The boom of a glazing robot swings on a 30 mm steel pin that must stay fixed to the boom and turn only in the mast's bushes. The pin's end stands 8 mm out of the boom's 10 mm cheek plate. The cheek has a tapped M8 hole 32.4 mm from the pin's centre. This part keeps the pin from turning or sliding out, and must come off with it for service. The pin presses on its bushes with up to 30 kN, at a friction of up to 0.15. One is used per robot, 100 a year, outdoors.

Friction tries to carry the pin round with 30 kN × 0.15 × 15 mm = 68 N m. At 32.4 mm that is 2.1 kN on one M8 bolt, so a single bolt is enough, and mild steel too: on a 6 mm plate it presses with 2,100 / (6 × 8) = 44 MPa.

The plate is laser cut as a teardrop, wide round the pin and narrow at the bolt. The pin passes through a 30.2 mm hole and stands 2 mm proud, where it is welded. About 11 mm of metal all round gives that weld a sound land. The bolt hole is 9 mm, to take up the scatter of the weld.

Bolted flat to the cheek, the plate stops the pin from sliding either way. Undo the bolt, and pin and keeper draw out as one piece. Both are zinc plated.

The model, in CadQuery:

```python
"""Pin keeper."""

import math
import cadquery as cq

KEEPER_SCREW = (5, 32)

reach = math.hypot(*KEEPER_SCREW)
keeper = (
    cq.Workplane("XY")
    .polyline([(-27, -36), (reach + 16, -12), (reach + 16, 12), (-27, 36)])
    .close()
    .extrude(6)
    .edges("|Z and <X")
    .fillet(26)
    .edges("|Z and >X")
    .fillet(15)
    .faces(">Z")
    .workplane(origin=(0, 0, 0))
    .pushPoints([(0, 0)])
    .hole(30.2)
    .pushPoints([(reach, 0)])
    .hole(9)
)

result = keeper
```
